This is the front body of a hot-swap drive tray, joining a steel frame to a cam lever; sizes are from its back face, the centreline and mid-height. Behind it, past a 0.1 mm earthing strip, is a 0.8 mm plate with 2.5 mm screw holes 24 mm each side and 1.7 mm locating holes 4.4 mm below them, between rails 70.2 mm apart that reach 4.3 mm ahead at the left and 10.1 mm at the right; the strip's six tips need room in the top face, 10.2 mm apart and up to 9.6 mm ahead, and its 56 mm land lies underneath. The lever's 11.2 mm high hub turns on a 2.5 mm pin 31.3 mm left and 8.3 mm ahead, loaded with 130 N; its 4.8 mm high toe must stop at 45° under 117 N, its barb catches 18.7 mm ahead and reaches 31.3 mm right, two 1.7 × 2 mm light bars show 36.9 mm right and 2.25 mm above and below centre, and 0.5 l/s of air passes through, in 200,000 trays a year.

Ears, ledge, bosses and windows in one piece call for a moulding, here in PC-ABS V0. The core forms the front and the cavity the back; two slides form the top and bottom.

The body is 69.8 mm wide between the rails, 0.2 mm clear of each, so it can't spread them. Two 1.6 mm pegs locate strip and plate, and bosses 5.7 mm long take the screws.

The ears keep 1.7 mm under the pin's recesses: 65 N on each gives 65/(2.5 × 1.7) = 15 MPa. The stop load would fall on a 1.4 mm back wall, so a corner post 6.9 × 3 mm runs from ear to ear and carries a sloping anvil for the toe.

The block at the right is cored from behind, which leaves a ledge that the barb overlaps by 0.9 mm. Its light windows have 0.15 mm of play and funnelled entries. A rib on the top limits how far the strip can be pressed.

CAD program (FreeCAD, mm):

```python
"""Bezel. A box, open to the front and the left, with the pivot ears at the left and the indicator block at the right."""

import math
import FreeCAD as App
import Part
from FreeCAD import Vector

HALF = 8.3  # half the height of rails and bezel, which enclose the gussets and an SFF-8201 drive 15 high
INSIDE = 35.1  # half the room between the rails: SFF-8201 drive, 69.85 +- 0.25 wide
DRAFT = 1
CORE_DRAFT = 0.6
SHEET_T, SHEET_R = 0.8, 0.4
LEFT, RIGHT = -1, 1
SHOULDER = {LEFT: -4.5, RIGHT: -10.3}  # where the bezel steps out ahead of each rail
AIR_W, AIR_WEB, AIR_COLUMNS = 5, 1, 7  # the plate behind has two rows of square air holes
AIR_PITCH = AIR_W + AIR_WEB
AIR_X, AIR_Z = (AIR_COLUMNS * AIR_PITCH - AIR_WEB) / 2, AIR_W + AIR_WEB / 2
SCREW_X = 24
PEG_Z = -4.4
PEG_D = 1.6
STRIP_T, STRIP_R = 0.1, 0.4
FINGERS, FINGER_PITCH = 5, 10.2
STRIP_X = 28
TIP_W = 5.2
LAND_Y = -8
LAND_SEAT = 0.2
TIP_XS = [(i - FINGERS / 2) * FINGER_PITCH for i in range(FINGERS + 1)]
FACE, WALL, ROOF = -13.2, 1.4, 2.4
MOUTH = HALF - ROOF
FLANK = INSIDE - 0.2  # half the bezel's width between the rails, which it must not spread
EAR_X, EAR_R, EDGE_R = -36.3, 2.5, 0.4
BLOCK_X0, BLOCK_X1, BLOCK_Y0, BLOCK_Y1 = 30.3, 39, -21.6, -20
BLOCK_LEAD = (0.5, 1.5)  # chamfer that leads the block into the bay
LEDGE, SHUT_OFF = -19.7, 3  # the latch catches behind the block's front wall
MOUTH_X, MOUTH_LEAD = 21, (2, 1)  # chamfers that lead the hairpin into the mouth
CHANNEL_X0, CHANNEL_X1, CHANNEL_END, FUNNEL = 35.6, 38, -18.6, 0.5  # room for the light pipe
POST_Y, ANVIL_X0, ANVIL_X1 = -3, -34, -28  # a corner post from ear to ear carries the anvil, the open lever's stop
BOSS_D, BOSS_L, PILOT_D = 4.6, 5.7, 1.8  # screw bosses
WINDOW_Y0, WINDOW_Y1, TIP_PLAY = -10.8, -7.2, 0.3
HOLLOW_Y, POCKET_DEPTH = -8.5, 0.8  # room for the pressed fingers
STOP_Y, STOP_W, STOP_H = -5.4, 1.2, 1.15  # a rib stops the fingers' ridge after 1.1, before they take a set
REBATE_X, GROOVE_W = 33.4, 1.3
PIVOT = (-31.3, -8.3)
HEAD_H = 0.7
RECESS_D = 5
EAR_HOLE = 2.55
LEVER_X = -38
TOE_TIP, TOE_R, TOE_HALF, TOE_PLAY = (-39.3, -6.8), 1.5, 2.4, 0.4
TOE_FLAT_X, TOE_ROOTS = -37.8, ((-35.5, -10), (-33.5, -4.1))
SWING = 45
PIPE_X, PIPE_T, PIPE_H, PIPE_PITCH, PIPE_PLAY = 36, 1.7, 2, 4.5, 0.15


def lean(depth, draft=CORE_DRAFT):
    return abs(depth) * math.tan(math.radians(draft))


def prism(points, direction):
    """The closed polygon through the points, extruded."""
    return Part.Face(Part.makePolygon(points + points[:1])).extrude(direction)


def wedge(front, back):
    """A block between two upright rectangles, each given by its y, its two x and half its height."""
    y0, left0, right0, half0 = front
    y1, left1, right1, half1 = back
    return Part.makeWedge(left0, y0, -half0, -half1, left1, right0, y1, half0, half1, right1)


def toe(half):
    """The cam toe: its flat front bears on the bay's locking face, and it flares into the hub."""
    x, y = TOE_TIP
    corners = [(x, y - TOE_R), (TOE_FLAT_X, y - TOE_R), TOE_ROOTS[0], TOE_ROOTS[1], (x, y + TOE_R)]
    points = [Vector(u, v, -half) for u, v in corners]
    tip = Part.Arc(points[-1], Vector(x - TOE_R, y, -half), points[0]).toShape()
    outline = Part.Wire(Part.makePolygon(points).Edges + [tip])
    return Part.Face(outline).extrude(Vector(0, 0, 2 * half))


def bezel_back_rooms():
    """What is cored out of the bezel from behind: the block up to the latch ledge, the light pipe's way and the screw holes."""
    sections = []
    for y in (LEDGE, 0):
        x0, x1 = BLOCK_X0 + lean(LEDGE - FACE) - (y - LEDGE) * math.tan(math.radians(SHUT_OFF)), FLANK - WALL - lean(y)
        sections.append((y, x0, x1, MOUTH - lean(y)))
    rooms = [wedge(*sections)]
    d = lean(SHOULDER[RIGHT] - CHANNEL_END)
    rooms.append(
        wedge(
            (CHANNEL_END, CHANNEL_X0 + d, CHANNEL_X1 - d, HALF - WALL - d),
            (SHOULDER[RIGHT], CHANNEL_X0, CHANNEL_X1, HALF - WALL),
        )
    )
    z = PIPE_H / 2 + PIPE_PLAY
    edge = [(BLOCK_Y0, z), (CHANNEL_END - FUNNEL, z), (CHANNEL_END, z + FUNNEL)]
    outline = edge + [(v, -w) for v, w in reversed(edge)]
    for pipe_z in (-PIPE_PITCH / 2, PIPE_PITCH / 2):  # windows, with their funnels
        points = [Vector(PIPE_X - PIPE_PLAY, v, pipe_z + w) for v, w in outline]
        rooms.append(prism(points, Vector(PIPE_T + 2 * PIPE_PLAY, 0, 0)))
    for x in (-SCREW_X, SCREW_X):
        rooms.append(Part.makeCylinder(PILOT_D / 2, BOSS_L, Vector(x, 0, 0), Vector(0, -1, 0)))
    return rooms[0].multiFuse(rooms[1:])


def bezel_top_pockets():
    """The hollow under the fingers and the windows for their tips, the rebate along the right rail, and the pin's recess with its groove."""
    width, depth = TIP_W + 2 * TIP_PLAY, ROOF + 0.2
    pockets = [
        Part.makeBox(width, WINDOW_Y1 - WINDOW_Y0, depth, Vector(x - width / 2, WINDOW_Y0, HALF - depth))
        for x in TIP_XS
    ]
    hollow = Part.makeBox(
        2 * TIP_XS[-1],
        WINDOW_Y1 + TIP_PLAY - HOLLOW_Y,
        POCKET_DEPTH,
        Vector(-TIP_XS[-1], HOLLOW_Y, HALF - POCKET_DEPTH),
    )
    rebate = Part.makeBox(
        FLANK - REBATE_X,
        -SHOULDER[RIGHT],
        POCKET_DEPTH,
        Vector(REBATE_X, SHOULDER[RIGHT], HALF - POCKET_DEPTH),
    )
    recess = Part.makeCylinder(RECESS_D / 2, HEAD_H, Vector(*PIVOT, HALF - HEAD_H))
    groove = Part.makeBox(
        GROOVE_W,
        -PIVOT[1] - 1,
        HEAD_H,
        Vector(PIVOT[0] - GROOVE_W / 2, PIVOT[1], HALF - HEAD_H),
    )
    return hollow.multiFuse(pockets + [rebate, recess, groove])


def bezel_bottom_pockets():
    """The seat of the strip's land, and the recess for the pin's rolled tail."""
    z = LAND_SEAT - HALF
    outline = [(LAND_Y - TIP_PLAY, -HALF), (0, -HALF), (0, z + STRIP_R), (-STRIP_R, z), (LAND_Y - TIP_PLAY, z)]
    seat = prism(
        [Vector(-STRIP_X - TIP_PLAY, v, w) for v, w in outline],
        Vector(2 * (STRIP_X + TIP_PLAY), 0, 0),
    )
    return seat.fuse(Part.makeCylinder(RECESS_D / 2, HEAD_H, Vector(*PIVOT, -HALF)))


left, right = SHOULDER[LEFT], SHOULDER[RIGHT]
ear = (EAR_X + lean(FACE - left), FACE)
block_left = (BLOCK_X0 + lean(BLOCK_Y0 - FACE), BLOCK_Y0)
block_right = (BLOCK_X1 - lean(BLOCK_Y1 - right), BLOCK_Y1)
outline = [(FLANK - lean(right), 0), (lean(left) - FLANK, 0), (-FLANK, left), (EAR_X, left), ear, (BLOCK_X0, FACE),
           block_left, block_right,
           (BLOCK_X1, right - BLOCK_LEAD[1]), (BLOCK_X1 - BLOCK_LEAD[0], right), (FLANK, right)]
bezel = prism([Vector(x, y, -HALF) for x, y in outline], Vector(0, 0, 2 * HALF))
for corner, radius in ((ear, EAR_R), (block_left, 0.8), (block_right, 0.5)):
    point = Vector(*corner, 0)
    upright = min(bezel.Edges, key=lambda e: e.CenterOfMass.distanceToPoint(point))
    bezel = bezel.makeFillet(radius, [upright])
rim = [e for e in bezel.Edges if e.BoundBox.ZLength < 0.01 and e.BoundBox.YMin < FACE + 0.01 + EAR_R]
bezel = bezel.makeFillet(EDGE_R, rim)

d = lean(FACE + WALL)
bezel = bezel.cut(  # room for the lever
    wedge((FACE, LEVER_X, BLOCK_X0, MOUTH), (-WALL, LEVER_X + d, BLOCK_X0 - d, MOUTH - d))
)
d = lean(MOUTH_LEAD[0])
bezel = bezel.cut(
    wedge(
        (FACE, MOUTH_X, BLOCK_X0, MOUTH + MOUTH_LEAD[1]),
        (FACE + MOUTH_LEAD[0], MOUTH_X + d, BLOCK_X0 - d, MOUTH - d),
    )
)
bezel = bezel.fuse(  # corner post and anvil
    Part.makeBox(
        FLANK + ANVIL_X1,
        -POST_Y - WALL,
        2 * HALF - ROOF,
        Vector(lean(left) - FLANK, POST_Y, ROOF / 2 - HALF),
    )
)
for x in (-SCREW_X, SCREW_X):
    length = BOSS_L - WALL
    boss = Part.makeCone(BOSS_D / 2, BOSS_D / 2 - lean(length), length, Vector(x, -WALL, 0), Vector(0, -1, 0))
    bezel = bezel.fuse(boss)
for x in (-SCREW_X, SCREW_X):
    length = STRIP_T + SHEET_T
    peg = Part.makeCone(PEG_D / 2, PEG_D / 2 - lean(length, DRAFT), length, Vector(x, 0, PEG_Z), Vector(0, 1, 0))
    bezel = bezel.fuse(peg)

# the fingers' stop
d = lean(STOP_H, DRAFT)
stop = wedge((0, -TIP_XS[-1], TIP_XS[-1], STOP_W / 2), (STOP_H, d - TIP_XS[-1], TIP_XS[-1] - d, STOP_W / 2 - d))
stop.rotate(Vector(0, 0, 0), Vector(1, 0, 0), 90)
stop.translate(Vector(0, STOP_Y, HALF))
bezel = bezel.fuse(stop).removeSplitter()

# air passages, with two bars ahead of webs between the plate's holes
air = Part.makeBox(2 * AIR_X, WALL, 2 * AIR_Z, Vector(-AIR_X, -WALL, -AIR_Z))
air = air.makeFillet(SHEET_R, [e for e in air.Edges if e.BoundBox.YLength > WALL / 2])
for x in (-1.5 * AIR_PITCH, 1.5 * AIR_PITCH):
    air = air.cut(Part.makeBox(WALL, WALL, 2 * AIR_Z, Vector(x - WALL / 2, -WALL, -AIR_Z)))
bezel = bezel.cut(air)

# the toe's window; the toe's back lies flat on the anvil when the lever is open
window = toe(TOE_HALF + TOE_PLAY)
window.rotate(Vector(*PIVOT, 0), Vector(0, 0, -1), SWING)
window = window.fuse(
    Part.makeBox(
        ANVIL_X0 - EAR_X,
        -2 * FACE,
        2 * (TOE_HALF + TOE_PLAY),
        Vector(EAR_X, FACE, -TOE_HALF - TOE_PLAY),
    )
)
bezel = bezel.cut(window)

bezel = bezel.cut(bezel_back_rooms())
bezel = bezel.cut(bezel_top_pockets())
bezel = bezel.cut(bezel_bottom_pockets())
bezel = bezel.cut(Part.makeCylinder(EAR_HOLE / 2, 2 * HALF, Vector(*PIVOT, -HALF)))

result = bezel.removeSplitter()
Part.show(result)
```
